- Stands between a drone motor and the flat plate of its propeller hub; it centres the one on the other.
- Datum: the motor's seat, with a 9.97 mm pilot 3 mm high.
- Two M3 button heads, 5.7 mm across and 1.65 mm high, stay on the seat at (±10, 0).
- Four M3 mounting screws pass from plate to motor on a 20 mm circle, at 45°.
- The plate is 3.5 mm thick with a 13 mm bore. Another part's spigot fills 1.6 mm of that bore from the far side.
- Two M3 screws at (0, ±10.5) hold the hub together when it is off the motor. They end here, with their points 4.5 mm below the plate.
- Torque 4.5 N m; thrust 412 N either way. Outdoors. 1,000 a year.

The propeller's running truth depends on two diameters: the 10 mm bore on the motor's pilot and the 12.97 mm spigot in the plate. Both are turned in one chucking, so they share an axis.

The foot is 5 mm thick. That gives the two hub screws 4.5 mm of M3 thread and keeps their points 0.5 mm off the motor. The spigot is 1.6 mm high and leaves 0.3 mm to the one that enters from the other side.

Two 6 mm holes swallow the button heads on the seat, so the foot lies flat and can only go on in two positions. Four 3.4 mm holes pass the mounting screws.

The outside is 32 mm across, with a 1 mm step at the top and four notches in the rim. The notches leave 2.1 mm outside the mounting holes. I chose 7075-T6 for strong threads in a light piece, and anodise it. The holes are milled while a stub holds it.

The part in OpenSCAD (millimetres):

```openscad
// Hub foot.

$fn = 96;

LEAD_IN = 0.3;
SLIP = 0.03;  // comes off the diameter of a spigot
M3_CLEAR = 3.4;
PILOT_D = 10;
MOUNT_R = 10;
FOOT_R = 16;
FOOT_H = 5;
FOOT_STEP_R = 14.5;
FOOT_STEP = 1;
FOOT_NOTCHES = 4;
FOOT_NOTCH_R = 3;
FOOT_NOTCH_DEPTH = 2.2;
SPIGOT_D = 13;
SPIGOT_H = 1.6;
KEEPER_Y = 10.5;
HEAD_BORE = 6;
eps = 0.01;

function on_circle(radius, count, start = 0) =
    [for (k = [0:count - 1]) radius * [cos(start + 360 * k / count), sin(start + 360 * k / count)]];

MOUNT_SCREWS = on_circle(MOUNT_R, 4, 45);
COVER_SCREWS = on_circle(MOUNT_R, 2);  // their button heads stay on the motor's seat, lie in this foot and clock it
KEEPERS = [[0, KEEPER_Y], [0, -KEEPER_Y]];

spigot = (SPIGOT_D - SLIP) / 2;
top = FOOT_H + SPIGOT_H;
bore = PILOT_D / 2;

// One notch of the rim, about +x.
module foot_notch_outline() {
    hull()
        for (x = [0, 2 * FOOT_NOTCH_R])
            translate([FOOT_R - FOOT_NOTCH_DEPTH + FOOT_NOTCH_R + x, 0])
                circle(r = FOOT_NOTCH_R);
}

module holes(points, d) {
    for (p = points)
        translate([p[0], p[1], -eps])
            cylinder(d = d, h = top + 2 * eps);
}

difference() {
    rotate_extrude()
        polygon([
            [bore + LEAD_IN, 0],
            [FOOT_R, 0],
            [FOOT_R, FOOT_H - FOOT_STEP],
            [FOOT_STEP_R, FOOT_H - FOOT_STEP],
            [FOOT_STEP_R, FOOT_H],
            [spigot, FOOT_H],
            [spigot, top - LEAD_IN],
            [spigot - LEAD_IN, top],
            [bore, top],
            [bore, LEAD_IN]
        ]);

    translate([0, 0, -eps])
        linear_extrude(FOOT_H + 2 * eps)
            for (k = [0:FOOT_NOTCHES - 1])
                rotate(45 + 360 * k / FOOT_NOTCHES)
                    foot_notch_outline();

    holes(MOUNT_SCREWS, M3_CLEAR);
    holes(COVER_SCREWS, HEAD_BORE);
    holes(KEEPERS, 3);
}
```
